In a drone's outrunner motor, this piece joins the spinning bell to its bearings and centres the propeller. From the bell's top face, positive upward, the bell has a 10 mm bore down to -5, and the propeller hub above has a 13 mm pilot bore 2.3 mm deep. Two ball bearings of 8 mm bore sit at -6 to -12 and -28 to -34, with a loose spacer between their inner rings. A disc with an M4 x 8 button screw, 1.5 mm thick, must clamp the rings from below. The rotor lifts with up to 80 N at 5,800 rpm; its drive torque goes straight from bell to hub. It works in rain, and 600 a year are wanted.

Bearing journal, bell seat and hub pilot must share one axis, so I turn them in one chucking and then grind journal and seat. Stainless 303 cuts freely and stands rain without plating. In a plain square corner the wheel would leave a radius that can hold bearing and bell off their faces. So journal and seat each end in a relief groove at that corner, 1 mm wide and 0.2 mm deep. That leaves the upper bearing 5 of its 6 mm on the journal, and the bell 4 of its 5 mm on the seat.

The journal is 8 mm. It ends at -6 in a shoulder 9.6 mm across, against which the screw and disc clamp both inner rings and the spacer. The shaft's lower end stops 0.5 mm short of the bearing's face, so the disc presses on the ring and not on the shaft.

The bell seat is 10.03 mm, a 0.03 mm press fit. Lift doesn't rely on that fit: a head 2 mm high lies on the bell's top face and holds it down. The same head, at 12.97 mm, centres the propeller hub.

The M4 thread is 9 mm deep, and the screw engages 6 mm of it. Round the thread 38 mm² of steel remain, so 80 N gives about 2 MPa.

The model, in build123d:

```python
"""Motor shaft, upright about Z with its head on top. The bell's top face, from which the brief measures, lies at z = 58."""

from build123d import *

BELL_TOP = 58  # the bell's top face
PITCH = {2: 0.4, 2.5: 0.45, 3: 0.5, 4: 0.7, 5: 0.8}
POST_TOP = 52
BEARING_BORE = 8
BEARING_W = 6
BEARING_ZS = (24, POST_TOP - BEARING_W)
HUB_PILOT_D = 13
SHAFT_SEAT_D = 10
SHAFT_HEAD_D = HUB_PILOT_D - 0.03
SHAFT_HEAD_H = 2
SHAFT_END, SHAFT_TAP, SHAFT_PRESS = BEARING_ZS[0] + 0.5, 9, 0.03
RELIEF_W, RELIEF_DEPTH = 1, 0.2  # grooves where the grinding wheel runs out, at the journal's and the seat's corner
JOURNAL_ROOT, SEAT_ROOT = BEARING_BORE / 2 - RELIEF_DEPTH, (SHAFT_SEAT_D + SHAFT_PRESS) / 2 - RELIEF_DEPTH
SHAFT_OUT = [(SHAFT_END, 3.6), (SHAFT_END + 0.4, BEARING_BORE / 2), (POST_TOP - RELIEF_W, BEARING_BORE / 2), (POST_TOP - RELIEF_W, JOURNAL_ROOT), (POST_TOP, JOURNAL_ROOT),
             (POST_TOP, 4.8), (POST_TOP + 0.6, (SHAFT_SEAT_D + SHAFT_PRESS) / 2),
             (BELL_TOP - RELIEF_W, (SHAFT_SEAT_D + SHAFT_PRESS) / 2), (BELL_TOP - RELIEF_W, SEAT_ROOT), (BELL_TOP, SEAT_ROOT), (BELL_TOP, SHAFT_HEAD_D / 2), (BELL_TOP + SHAFT_HEAD_H - 0.4, SHAFT_HEAD_D / 2), (BELL_TOP + SHAFT_HEAD_H, SHAFT_HEAD_D / 2 - 0.4)]


def outline(points, plane=Plane.XY, corner=0):
    with BuildSketch(plane) as sketch:
        Polygon(*points, align=None)
        if corner:
            fillet(sketch.vertices(), corner)
    return sketch.sketch


def half_section(outside, inside=None, plane=Plane.ZX):
    """A turned piece's half section, about Z, or about X on Plane.XY."""
    inside = inside or [(outside[0][0], 0), (outside[-1][0], 0)]
    return outline(inside + outside[::-1], plane)


def level(z):
    return Plane.XY.offset(z)


def rounds(plane, points, d, length, mode=Mode.SUBTRACT):
    """Holes, or with Mode.ADD bosses, from a plane along its normal."""
    with BuildSketch(plane) as sketch:
        with Locations(*points):
            Circle(d / 2)
    extrude(sketch.sketch, length, mode=mode)


def tapped(plane, points, size, depth):
    """Blind tapped holes into a face: the thread, and the tap drill two pitches further."""
    rounds(plane, points, size, -depth)
    rounds(plane, points, size - PITCH[size], -depth - 2 * PITCH[size])


ORIGIN = [(0, 0)]

with BuildPart() as shaft:
    revolve(half_section(SHAFT_OUT), Axis.Z)
    tapped(level(SHAFT_END).reverse(), ORIGIN, 4, SHAFT_TAP)

result = shaft.part
```
